Gas leaves a dry vacuum pump through this fitting, which also guides the outlet valve. Heights are from the port's face, outward positive.

- Port: M26 × 1.5, thread from -3 to -15 mm, with a plain 26.4 mm bore above it. A 26 × 2.5 O-ring sits in a recess 32.4 mm across and 1.9 deep.
- Outer end: ISO-KF DN 25, 40 mm outside, 3 mm rim, 15° taper, centring recess 26.2 × 2.5. Its clamp needs 10 mm behind the rim.
- A plastic cowl surrounds it: opening 38 mm, outer surface at +16 mm. A spanner must reach the fitting from outside.
- Valve pad: 18 mm diameter, 8 thick, closing on a seat at -32. In its outer face is a hole 6 mm across and 5.5 deep, with nibs at the mouth leaving 5.2. It must lift 3 mm and stay on the fitting when removed.
- A spring, 7.2 mm outside and 10 long when fitted, presses the pad shut.
- Humid gas, about 70 °C; 4,000 yearly.

Humid gas and a fine sealing face call for stainless 304, and every main surface is round, so the fitting is turned from bar.

The flange face stands at 37 mm. That puts the back of the rim 18 mm above the cowl, enough for the clamp. The body is 36 mm across and passes the cowl's opening. Two flats, 32 mm apart, end at 21 mm, so a spanner has just under 5 mm to grip. It need not be thin: above the flats its jaws pass the 28 mm neck, with about 16 mm free between the cowl and the foot of the rim's taper.

At the inner end a 4 mm web carries a central spigot. Its 5.8 mm head snaps past the pad's nibs; behind it the neck is 5 mm, so the pad slides freely. The spigot ends at -26.5 mm, exactly 3 mm above the floor of the closed pad's hole, and so stops the lift. Gas passes the web through six 5 mm holes, 118 mm² together. A plain 26 mm collar under the shoulder supports the O-ring.

CAD program (OpenSCAD, mm):

```openscad
// Exhaust fitting.

$fn = 96;

PORT_D = 26;
PORT_L = 14;
PORT_BOSS = 18;
KF_D = 40;
KF_RIM = 3;
KF_TAPER = 15;
KF_RECESS = [26.2, 2.5];
KF_NECK = 28;
KF_BORE = 20;
BREAK = 0.3;  // on the KF end's open edges
EXHAUST_H = 37;
EXHAUST_FLATS = [32, 12, 10];  // size, start, height
PAD_HOLE = [6, 5.5];
SPRING_L = 10;
EXHAUST_LIFT = 3;
WEB = 4;
WEB_HOLES = [7.2, 5];  // bolt circle radius, hole diameter
eps = 0.5;

function slope(length, angle) = length * tan(angle);

module bolt_circle(r, count, start = 0) {
    for (k = [0 : count - 1])
        rotate([0, 0, start + 360 * k / count])
            translate([r, 0, 0])
                children();
}

STUB = [
    [PORT_D / 2 - 1, -PORT_L], [PORT_D / 2, 1 - PORT_L],
    [PORT_D / 2, -5.5], [11.9, -5.5], [11.9, -2.5], [PORT_D / 2, -2.5],
    [PORT_D / 2, 0], [PORT_BOSS, 0]
];
SPIGOT_END = -PORT_L - SPRING_L - PAD_HOLE[1] + EXHAUST_LIFT;

// ISO-KF DN 25, from the neck round to the bore.
function kf_end(top) =
    let (
        rim = KF_D / 2,
        recess = KF_RECESS[0] / 2,
        bore = KF_BORE / 2,
        back = top - KF_RIM,
        floor_z = top - KF_RECESS[1]
    )
    [
        [KF_NECK / 2, back - slope(rim - KF_NECK / 2, KF_TAPER)],
        [rim - BREAK, back - slope(BREAK, KF_TAPER)],
        [rim, back + BREAK], [rim, top - BREAK], [rim - BREAK, top],
        [recess + BREAK, top], [recess, top - BREAK], [recess, floor_z],
        [bore + BREAK, floor_z], [bore, floor_z - BREAK]
    ];

// guides the valve pad; its head keeps pad and spring on
EXHAUST_SPIGOT = [
    [2.2, SPIGOT_END], [2.9, SPIGOT_END + 0.7], [2.9, SPIGOT_END + 1],
    [2.5, SPIGOT_END + 1], [2.5, -PORT_L]
];
EXHAUST_BODY = [[PORT_BOSS, 19], [PORT_BOSS - 2, 21], [KF_NECK / 2, 21]];

module exhaust_holes() {
    bolt_circle(WEB_HOLES[0], 6)
        translate([0, 0, -PORT_L - eps])
            cylinder(d = WEB_HOLES[1], h = WEB + 2 * eps);
}

module spanner_flats(size, start, height) {
    for (side = [-1, 1])
        translate([side * (size + 8) / 2, 0, start + height / 2])
            cube([8, 2 * PORT_BOSS, height], center = true);
}

module fitting() {
    difference() {
        rotate_extrude()
            polygon(concat(
                [[0, SPIGOT_END]],
                EXHAUST_SPIGOT,
                STUB,
                EXHAUST_BODY,
                kf_end(EXHAUST_H),
                [[KF_BORE / 2, WEB - PORT_L], [0, WEB - PORT_L]]
            ));
        spanner_flats(EXHAUST_FLATS[0], EXHAUST_FLATS[1], EXHAUST_FLATS[2]);
        exhaust_holes();
    }
}

fitting();
```
